- A knob at the foot of a couch turns a 20 mm shaft by 90° to lock the sliding leg section. Two hangers carry the shaft, one on each side of a cross tube that is 60 mm wide.
- Datum: the shaft's axis. The tube's lower face is 18 mm above it and the upper face 38 mm; pad frames pass at 40 mm.
- Beside one hanger the shaft's dog turns. It is 22 mm wide and reaches 42 mm. It points straight down when locked and sideways when free, and must stop firmly in both places.
- An M12 proximity switch, 30 mm below the axis, must see the dog when locked.
- Lengthwise thrust on the shaft: up to 1340 N.
- Yearly number: 800.

One plate can be bearing, stop and switch holder together, and the same plate fits both sides of the tube.

The thrust acts 18 mm below the tube, so it bends the plate with 24 N m. At the tube's lower edge the upper stop's 8 mm hole leaves 70 of the plate's 78 mm; at 8 mm thick that is about 32 MPa. The 8 mm also gives a full M8 thread for the stops.

The stops are screw heads 13 mm across. Their holes lie 17.5 mm from the dog's middle line, which is half the dog plus half a head: one beside the dog when it hangs down, one above it when it lies sideways. The switch has a 12.2 mm hole at 30 mm, and the shaft a 20.25 mm hole, loose enough for two welded plates in line.

The plate ends 44 mm below the axis, just past the dog's reach, and level with the tube's top. It is laser cut from S355, tapped, tumbled, welded and powder coated. The upper stop's thread reaches 3.5 mm up behind the tube's lower edge, so the weld under the tube stays 10 mm clear of that hole, and the stop's screw must not pass the plate's back.

CAD program (CadQuery, mm):

```python
"""Lock hanger."""

import cadquery as cq

FLAT_TUBE = (60, 20, 2.5)
SWITCH_D = 12
LUG_T = 8
SHAFT_D = 20
LOWER_Z = -10
ROLLER_D = 40
RAIL_T = 3
RAIL_TOP = LOWER_Z + ROLLER_D / 2 + RAIL_T
CROSS_TOP = RAIL_TOP + FLAT_TUBE[1]
LOCK_Z = -5
DOG_R = 42
DOG_W = 22
LOCK_SWITCH = (0, -30)
LOCK_STOPS = [(DOG_W / 2 + 6.5, -28), (-28, DOG_W / 2 + 6.5)]

y0, y1 = -DOG_R - 2, CROSS_TOP - LOCK_Z

result = (
    cq.Workplane("XY")
    .box(2 * 39, y1 - y0, LUG_T)
    .translate((0, (y0 + y1) / 2, 0))
    .edges("|Z")
    .fillet(4)
    .faces(">Z")
    .workplane(origin=(0, 0, 0))
    .hole(SHAFT_D + 0.25)
    .pushPoints(LOCK_STOPS)
    .hole(8)
    .pushPoints([LOCK_SWITCH])
    .hole(SWITCH_D + 0.2)
)
```
